Screwed by hand on a fixed socket, this ring keeps an 11.4 mm greased ball from dropping out. From the ball's centre: the socket's right-handed thread, 15 mm over the crests, 13.2 mm at the root, pitch 2 mm, starts at centre height, where its rim ends; the arm above is at 7.1 mm, and the yoke's crossbar is 8.9 mm below. The ball's 6 mm neck, blended into the ball with a 3 mm radius and with a foot 8.6 mm wide, must tilt 24° without touching. The ring goes over neck and foot before the ball is glued on. It carries 27 N downward with the drives stalled in mid-travel, and tightening it must not change the ball's friction. The shop needs 100 a year, printed with a 0.4 mm line or otherwise.

Friction stays out of the owner's hands because the ring tightens on the socket's rim and not on the ball. An inner shelf at centre height meets the rim, and the ball only rests in the lip below.

The lip touches the ball 2.2 mm below its centre, on a circle of 10.5 mm. That is narrower than the ball and wide enough to pass the 8.6 mm foot, but leaves the neck only 23.7° of tilt: with the neck upright the contact lies 67.3° from its axis, and the blend begins at 43.6°. This misses the 24° by a hair, since the blend there stands less than 0.001 mm proud of the ball. The contact must move up to 2.1 mm below the centre, on a circle of 10.6 mm, which gives 68.4 − 43.6 = 24.8°. Below the contact the mouth flares out. The ball wedges the lip outward: 27 N makes a hoop tension of 27 / tan 22.7° / 2π = 10 N, little for a lip 4.2 mm thick at the contact.

It is a fine PETG print standing on its lip, so the seat faces up and the thread builds upright. The thread has 0.3 mm of radial play, because printed flanks are rough.

Eight ribs on the 19 mm body give fingers a grip, and the 9 mm height ends below the arm.

The part in build123d (millimetres):

```python
"""Pivot nut. Origin: the ball's centre. It goes tight on the socket's rim, and the ball hangs free in the lip at the chamfered end."""

import math
from build123d import *

ON_BASE = (Align.CENTER, Align.CENTER, Align.MIN)
UNDER_TOP = (Align.CENTER, Align.CENTER, Align.MAX)
RUN_GAP = 0.2  # radial, in ball seats
OVERCUT = 0.1  # how far a shape reaches into the one it meets
BALL_D = 11.4
THREAD_D = 15
THREAD_ROOT = 13.2
THREAD_PITCH = 2
THREAD_CREST = 0.3
THREAD_FLANK = (THREAD_PITCH - 2 * THREAD_CREST) / (THREAD_D - THREAD_ROOT)  # rise for each mm of depth
THREAD_CHAMFER = 0.8
THREAD_PLAY = 0.3  # radial, in the nut
THREAD_FILM = 0.02  # on the loaded flank
NUT_D = 19
NUT_RIB_D = 21.2
NUT_RIB_W = 3.4
NUT_RIBS = 8
NUT_H = 9
NUT_CHAMFER = 2  # from the ribs' tips
NUT_LIP = 3.5  # end face below the ball's centre
NUT_MOUTH = 2.2  # edge that carries the ball, below its centre; it leaves the neck 23.7 degrees


def thread_turn(play=0.0):
    """One right-handed turn of the pivot's thread, centred on z = 0 where it starts; play widens it for the nut."""
    root, crest = THREAD_ROOT / 2 + play - OVERCUT, THREAD_D / 2 + play
    base = THREAD_CREST / 2 + THREAD_FLANK * (crest - root)
    with BuildPart() as turn:
        with BuildLine():
            path = Helix(THREAD_PITCH, THREAD_PITCH, root)
        with BuildSketch(Plane.XZ):
            Polygon((root, -base), (crest, -THREAD_CREST / 2), (crest, THREAD_CREST / 2), (root, base), align=None)
        sweep(path=path, is_frenet=True)
    return turn.part


def threaded_rod(play=0.0):
    """A length of the pivot's thread, longer than socket and nut at both ends."""
    turn, turns = thread_turn(play), 6
    with BuildPart() as rod:
        with Locations((0, 0, -2 * THREAD_PITCH)):
            Cylinder(THREAD_ROOT / 2 + play, (turns + 2) * THREAD_PITCH, rotation=(0, 0, 45), align=ON_BASE)
        with Locations(*[(0, 0, (k - 1) * THREAD_PITCH) for k in range(turns)]):
            add(turn)
    return rod.part


top, end, rib_base = NUT_H - NUT_LIP, NUT_RIB_D / 2 - NUT_CHAMFER, math.sqrt(NUT_D**2 - NUT_RIB_W**2) / 2
seat, flare = BALL_D / 2 + RUN_GAP, NUT_LIP - NUT_MOUTH
mouth = math.sqrt((BALL_D / 2) ** 2 - NUT_MOUTH**2)
thread = threaded_rod(THREAD_PLAY)
with BuildPart() as nut:
    with BuildSketch(Plane.XY.offset(-NUT_LIP)):
        Circle(NUT_D / 2)
        with PolarLocations(0, NUT_RIBS, start_angle=180 / NUT_RIBS):
            Polygon((rib_base, -NUT_RIB_W / 2), (NUT_RIB_D / 2, 0), (rib_base, NUT_RIB_W / 2), align=None)
    extrude(amount=NUT_H)
    with BuildSketch(Plane.XZ):
        Polygon((end, -NUT_LIP), (end + NUT_H, -NUT_LIP), (end + NUT_H, top), align=None)
    revolve(axis=Axis.Z, mode=Mode.SUBTRACT)
    with BuildPart(mode=Mode.SUBTRACT):  # thread, drawn up against its loaded flank
        with Locations((0, 0, THREAD_FILM - THREAD_PLAY * THREAD_FLANK)):
            add(thread)
        split(bisect_by=Plane.XY, keep=Keep.TOP)
    with Locations((0, 0, top)):  # the thread's lead-in
        Cone(THREAD_ROOT / 2 + THREAD_PLAY - OVERCUT, THREAD_D / 2 + THREAD_PLAY + OVERCUT, THREAD_CHAMFER, align=UNDER_TOP, mode=Mode.SUBTRACT)
    with Locations((0, 0, math.sqrt(seat**2 - mouth**2) - NUT_MOUTH)):  # seat, which carries the ball at its mouth
        Sphere(seat, mode=Mode.SUBTRACT)
    with Locations((0, 0, -NUT_LIP)):  # room for the neck
        Cone(mouth + flare, mouth - flare, 2 * flare, align=ON_BASE, mode=Mode.SUBTRACT)

result = nut.part
```
